Behind a robot's flat rear wall sit fuses that a technician must reach without taking the shell off, through a 56 x 36 mm opening with an M4 thread 35 mm to each side of its centre. The cover for it, 300 a year, only keeps fingers and dust out indoors. The wall curves away 42 mm outward from the opening's centre, and a top cover begins 30 mm above it.

Nothing loads this cover, so a flat plate of 2 mm 5052 aluminium is enough. It is laser-cut and powder coated, with no bends.

The length follows from the wall. The plate reaches 42 mm to each side, which on the outward side is exactly where the flat ends, so that it lies down without rocking. This leaves 7 mm from each screw to the plate's end. The height of 46 mm laps the opening by 5 mm above and below, and stays 7 mm under the top cover.

Two 4.5 mm holes take the M4 screws with some play for the wall's threads. The corners are rounded by 6 mm, since people brush past them.

CAD program (CadQuery, mm):

```python
"""Fuse hatch."""

import cadquery as cq

SHELL_T = 2
HATCH = (84, 46)
HATCH_SCREW = 35
FREE = {3: 3.4, 4: 4.5, 5: 5.5, 6: 6.6, 8: 9, 10: 11}
BOTH = (-1, 1)


def mirrored(points):
    """The points and their mirror images in the sketch's y axis."""
    return [(s * u, v) for s in BOTH for u, v in points]


HATCH_SCREWS = mirrored([(HATCH_SCREW, 0)])

result = (
    cq.Workplane("XY")
    .box(*HATCH, SHELL_T, centered=(True, True, False))
    .edges("|Z")
    .fillet(6)
    .faces(">Z")
    .workplane(origin=(0, 0, SHELL_T))
    .pushPoints(HATCH_SCREWS)
    .hole(FREE[4])
)
```
